A robot's ankle pitches and rolls about two axes that cross. This part carries the pitch servo and ties the roll axis's front pivot to the rear carrier. Datum: the crossing, x sideways, +y back, z up; mm.

- Pitch servo: shaft along x, 39.7 over the end faces, y = ±10, up to z = 29.5; M2 threads in both faces at y = ±7, z = 20 and 27. Discs 19.5 across start at x = ±21.5.
- Shin plates swing 60 degrees each way, inner faces at x = ±24. Over the sides, the shin's front comes down to z = 28 at y = 35, and a cable tie on the shin to z = 25 at y = 45.
- Front pivot: 6.08 spigot at x = z = 0, collar seated at y = -16, tail to y = -12.4.
- Toe upright: turns on the pivot, ahead of y = -18, and has two 1.5 mm holes at x = ±6, z = 6.5.
- Carrier: arms at x = ±19.85 with M2.5 threads at y = 35 and 49, z = 9.5; ears from y = 56.5, z = 18.5 to 22.5, out to x = ±21.5.
- A lead is tied inside at y = z = 14.5.
- 2.45 N m about either axis; 1,000 a year.

The front pivot and the rear carrier must line up, 72 mm apart. If one piece of sheet reaches both, the laser sets that line in height. So this is a long U in 1.5 mm aluminium, 40 mm inside, whose sides run 75 mm back. With sides so long and so close together, it is folded over a block. The block must be square, for the folds set the line sideways: half a degree of lean moves the forks 0.6 mm.

The front wall has a 6 mm hole for the pivot's press fit and stands 4.5 mm ahead of the servo, which leaves room for the pivot's tail. Two 1.5 mm holes above it meet the toe upright's at zero roll, so that pins can hold it there.

The sides take all eight of the servo's screws and have 21 mm openings round the discs. The screws' 1.6 mm heads leave 0.9 mm to the shin plates.

At the rear each side ends in a fork, 4.15 mm high for a 4 mm ear, so the carrier has 0.15 mm of play in height. Two screws a side then hold it. A pair of slots takes the cable tie.

CAD program (CadQuery, mm):

```python
"""Ankle front. A U round the pitch servo, on all eight of its holes; the sides run on, under the swing of the shin, to forks that take the carrier's ears."""

import math
import cadquery as cq

T = 1.5
THICK = 2
BEND = 2 * T
M2_CLEAR = 2.2
M25_CLEAR = 2.9  # medium fit, for screws that lie across bends
SLOT_PLAY = 0.15  # of the carrier's ear in the height of its fork, in all
SEAT = 20  # the land on the horn's side, and the inside of each bracket that holds a servo, from the middle
MOUNT_NEAR, MOUNT_FAR, MOUNT_Y = 20, 27, 7
MOUNTS = [(x, y) for x in (MOUNT_NEAR, MOUNT_FAR) for y in (-MOUNT_Y, MOUNT_Y)]
DISC_D = 19.5
DISC_ROOM = DISC_D + 1.5
LEAD_D = 1.8
TIE_SLOT = (T, 3)
TIE_LOOP = (3 * LEAD_D + 0.2, THICK + LEAD_D)  # round a strip of sheet and the lead on it
TIE_SPAN = TIE_LOOP[0] + T  # between the middles of two slots
ANKLE_TIE = (14.5, 14.5)
ANKLE_TOP, ANKLE_HEM = 30.5, -12.5
ANKLE_Y, ROLL_SERVO_Y = -16, 36.5
CARRIER_ARM = (3, 16)
CARRIER_EAR = (18.5, 22.5)
CARRIER_SCREWS = [(y, sum(CARRIER_ARM) / 2) for y in (35, 49)]
ANKLE_PINHOLES = [(-6, 6.5), (6, 6.5)]
PIVOT_D = 6


def both_sides(half):
    """A whole outline from its right half."""
    return half + [(-c[0], *c[1:]) for c in reversed(half)]


def outline(corners):
    """A polygon as a sketch; a corner's third number is its radius."""
    points = [c[:2] for c in corners]
    drawn = cq.Sketch().polygon(points + points[:1])
    for x, y, radius in (c for c in corners if len(c) == 3):
        drawn = drawn.reset().vertices(cq.selectors.NearestToPointSelector((x, y, 0))).fillet(radius)
    return drawn.reset()


x, root, r = SEAT + T, ANKLE_Y + BEND, DISC_ROOM / 2
stop, end, low, high = ROLL_SERVO_Y + SEAT, ROLL_SERVO_Y + SEAT + 2 * T, CARRIER_EAR[0] - SLOT_PLAY / 2, CARRIER_EAR[1] + SLOT_PLAY / 2

front = (
    cq.Workplane("XZ", origin=(0, ANKLE_Y, 0))
    .polyline(both_sides([(x - BEND, ANKLE_HEM), (x - BEND, ANKLE_TOP), (15.5, ANKLE_TOP), (12.5, ANKLE_TOP - 2.5)]))
    .close()
    .pushPoints([(0, 0)]).circle(PIVOT_D / 2)
    .pushPoints(ANKLE_PINHOLES).circle(T / 2)
    .extrude(-T)
)

inner, diagonal = BEND - T, math.sqrt(0.5)
bend = (
    cq.Workplane("XY", origin=(x - BEND, root, ANKLE_HEM))
    .moveTo(0, -BEND)
    .threePointArc((BEND * diagonal, -BEND * diagonal), (BEND, 0))
    .lineTo(inner, 0)
    .threePointArc((inner * diagonal, -inner * diagonal), (0, -inner))
    .close()
    .extrude(ANKLE_TOP - ANKLE_HEM)
)

profile = (
    outline([(root, ANKLE_HEM), (-r, ANKLE_HEM, 1), (-r, 0), (0, 0), (0, 7), (28, 7, 2), (31, CARRIER_ARM[0], 2), (end, CARRIER_ARM[0], 2),
             (end, low, 0.8), (stop, low), (stop, high), (end, high, 0.8), (end, high + 3, 1.5), (50, high + 3, 3), (45, 22, 3),
             (23, 22, 5), (12, ANKLE_TOP, 2), (root, ANKLE_TOP)])
    .push([(0, 0)]).circle(r, mode="s").reset()
    .push([(y, z) for z, y in MOUNTS]).circle(M2_CLEAR / 2, mode="s").reset()
    .push(CARRIER_SCREWS).circle(M25_CLEAR / 2, mode="s").reset()
    .push([(ANKLE_TIE[0] + side * TIE_SPAN / 2, ANKLE_TIE[1]) for side in (-1, 1)]).rect(*TIE_SLOT, mode="s").reset()
)
side = cq.Workplane("YZ", origin=(x, 0, 0)).placeSketch(profile).extrude(-T).union(bend)

result = front.union(side).union(side.mirror("YZ"))
```
